Outer shell for a drone's turning camera, half out in the airstream: sun, smoke and showers at up to 100 km/h. It must look smooth and keep water off the camera.

Datum: the ball's centre, z up, x aft, y along the tilt axis.
- Belly opening: 105 mm across, z 4.6 to 6.1. Sway takes up to 1.2 mm.
- Deck hole above it: 106 mm across, z 17 to 20.
- Carrier: two legs 28 mm wide, outer faces at y ±40, ending round at z −14, each with an M3 thread on the tilt axis.
- Camera: the lens, 22 mm across, sweeps a 41.5 mm radius from 15° aft of down to forward and up.
- Window: 1 mm smoke-tinted, see-through sheet that can bend one way only. It is bonded in and must reach from behind straight down to the belly line in front.

120 a year, one per aircraft.

A smooth, tight face with a fine step for the window points to moulding. A print would need sanding and sealing, and formed sheet can't hold ribs and rebate. I use ASA for the sun, in a plain two-part tool without slides, which 120 a year can bear.

The dome is 50 mm in radius and leaves 2.4 mm to the belly opening. Round it runs a band of 46 mm radius about the tilt axis, so the flat window sheet fits by a single bend. The 2.4 mm wall leaves 2 mm round the lens.

The window sits in a rebate with a 2 mm lap, round a slot about 30 mm wide.

Above the centre the dome flares 1° for release. The band flares 3°, because the tool's halves shut on each other in the slot.

Eight ribs, 1.2 mm thick, locate the shell on the two legs. The two countersunk screw holes lie across the mould's pull, so they are drilled afterwards.

CAD program (FreeCAD, mm):

```python
"""Ball shell."""

import math
import FreeCAD as App
import Part
from FreeCAD import Vector

BOND = 0.1  # glue line
SLOT_PLAY = 0.2
BALL_R = 50
BAND_R = 46
BALL_WALL = 2.4
BALL_RIM = 18
BALL_DRAFT, RIB_DRAFT = 1, 0.6  # the skirt inside the belly flares, for the mould
BAND_DRAFT = 3  # the band flares more, since cavity and core shut on each other in its window
WINDOW_W, WINDOW_T, WINDOW_TOP, WINDOW_LAP = 34, 1, 9, 2
WINDOW_END = 14  # degrees aft of straight down, where its round end begins
SHELL_RIBS, SHELL_RIB_T, SHELL_RIB_TOP = [(2.6, 40.3), (14.2, 37.5)], 1.2, 6  # x and y of their inner corners: two bear on each leg of the fork, two hug it
HEADS = {"ISO4762": {2: (3.8, 2), 3: (5.5, 3)}, "ISO7380": {2.5: (4.7, 1.3), 3: (5.7, 1.65)}, "ISO10642": {2.5: (5.6, 1.55), 3: (6.72, 1.86)},
         "TAPPING": {2.2: (4.2, 1.8)}}
CLEARANCE = {2: 2.4, 2.2: 2.6, 2.5: 2.9, 3: 3.4}
HANDS = (-1, 1)  # left, right


def corners(x, y):
    return [(i * x, j * y) for i in HANDS for j in HANDS]


def oblong(box, z):
    x0, x1, y0, y1 = box
    return Part.makePolygon([Vector(x0, y0, z), Vector(x1, y0, z), Vector(x1, y1, z), Vector(x0, y1, z), Vector(x0, y0, z)])


def cup_side(radius, flare, way=1, rim=BALL_RIM):
    """One side of a U in the XZ plane: the ends of its flaring tangent, at the arc and at the rim."""
    draft = math.radians(flare)
    knee = Vector(way * radius * math.cos(draft), 0, -radius * math.sin(draft))
    return knee, Vector(way * (radius / math.cos(draft) + rim * math.tan(draft)), 0, rim)


def trough(radius):
    """The band round the ball, drawn out along the tilt axis."""
    reach = BALL_R + 5
    knee, lip = cup_side(radius, BAND_DRAFT)
    left_knee, left_lip = cup_side(radius, BAND_DRAFT, -1)
    arc = Part.Arc(left_knee, Vector(0, 0, -radius), knee).toShape()
    sides = Part.makePolygon([knee, lip, left_lip, left_knee])
    profile = Part.Face(Part.Wire([arc] + sides.Edges))
    return profile.translated(Vector(0, -reach, 0)).extrude(Vector(0, 2 * reach, 0))


def ball_form(wall):
    """A dome with a cylindrical band round it."""
    radius = BALL_R - wall
    knee, lip = cup_side(radius, BALL_DRAFT)
    bottom = Vector(0, 0, -radius)
    middle = math.radians((90 + BALL_DRAFT) / 2)
    arc = Part.Arc(bottom, Vector(radius * math.cos(middle), 0, -radius * math.sin(middle)), knee).toShape()
    sides = Part.makePolygon([knee, lip, Vector(0, 0, BALL_RIM), bottom])
    half = Part.Face(Part.Wire([arc] + sides.Edges))
    dome = half.revolve(Vector(0, 0, 0), Vector(0, 0, 1), 360)
    return dome.common(trough(BAND_R - wall))


def window_room(lap):
    """The window's outline, shot outward from the tilt axis: a strip with draft and one round end."""
    aft, top, far = math.radians(WINDOW_END), WINDOW_TOP - lap, BALL_R + 10

    def half(z):
        return WINDOW_W / 2 - lap - (z + BAND_R) * math.tan(math.radians(RIB_DRAFT))

    spread = math.tan(half(-BAND_R) / (BAND_R - WINDOW_T / 2))
    end = []
    for reach in (35, 50):
        points = [Vector(reach * spread * math.sin(a), half(-reach * math.cos(aft)) * math.cos(a), -reach)
                  for a in [math.pi * i / 12 for i in range(13)]]
        arc = Part.BSplineCurve()
        arc.interpolate(Points=points, Parameters=[float(i) for i in range(13)])
        end.append(Part.Wire([arc.toShape(), Part.makeLine(points[-1], points[0])]))
    round_end = Part.makeLoft(end, True, True).rotated(Vector(0, 0, 0), Vector(0, 1, 0), -WINDOW_END)

    side = [(0, 0), (0, top), (-far, top), (-far, -far), (far * math.tan(aft), -far), (0, 0)]
    side = Part.Face(Part.makePolygon([Vector(x, -WINDOW_W, z) for x, z in side]))
    front = [(-1, -far), (1, -far), (1, far), (-1, far), (-1, -far)]
    front = Part.Face(Part.makePolygon([Vector(-far, way * half(z), z) for way, z in front]))
    strip = side.extrude(Vector(0, 2 * WINDOW_W, 0)).common(front.extrude(Vector(2 * far, 0, 0)))
    return strip.fuse(round_end)


def window_rebate():
    return window_room(-SLOT_PLAY).cut(trough(BAND_R - WINDOW_T - BOND / 2))


def ball_room():
    """The shell's inside, with the ribs that seat it on the fork."""
    grow = BALL_R * math.tan(math.radians(RIB_DRAFT))
    ribs = []
    for x, y in SHELL_RIBS:
        for way, hand in corners(1, 1):
            x0, x1 = sorted((way * x, way * (x + SHELL_RIB_T)))
            y0, y1 = sorted((hand * y, hand * BALL_R))
            head = oblong((x0, x1, y0, y1), SHELL_RIB_TOP)
            foot = oblong((x0 - grow, x1 + grow, y0 - grow, y1 + grow), SHELL_RIB_TOP - BALL_R)
            ribs.append(Part.makeLoft([head, foot], True, True))
    return ball_form(BALL_WALL).cut(ribs)


def countersink(hand):
    """A screw hole from the side, with room for the head above it."""
    radius, depth = HEADS["ISO10642"][3][0] / 2, 2 * BALL_WALL
    origin, outward, inward = Vector(0, hand * BALL_R, 0), Vector(0, hand, 0), Vector(0, -hand, 0)
    return [Part.makeCylinder(CLEARANCE[3] / 2, depth, origin, inward),
            Part.makeCone(radius, 0, radius, origin, inward),
            Part.makeCylinder(radius, depth, origin, outward)]


shell = ball_form(0)
for hollow in (ball_room(), window_rebate(), window_room(WINDOW_LAP)):
    shell = shell.cut(hollow)
for hand in HANDS:
    shell = shell.cut(countersink(hand))

result = shell
Part.show(result)
```
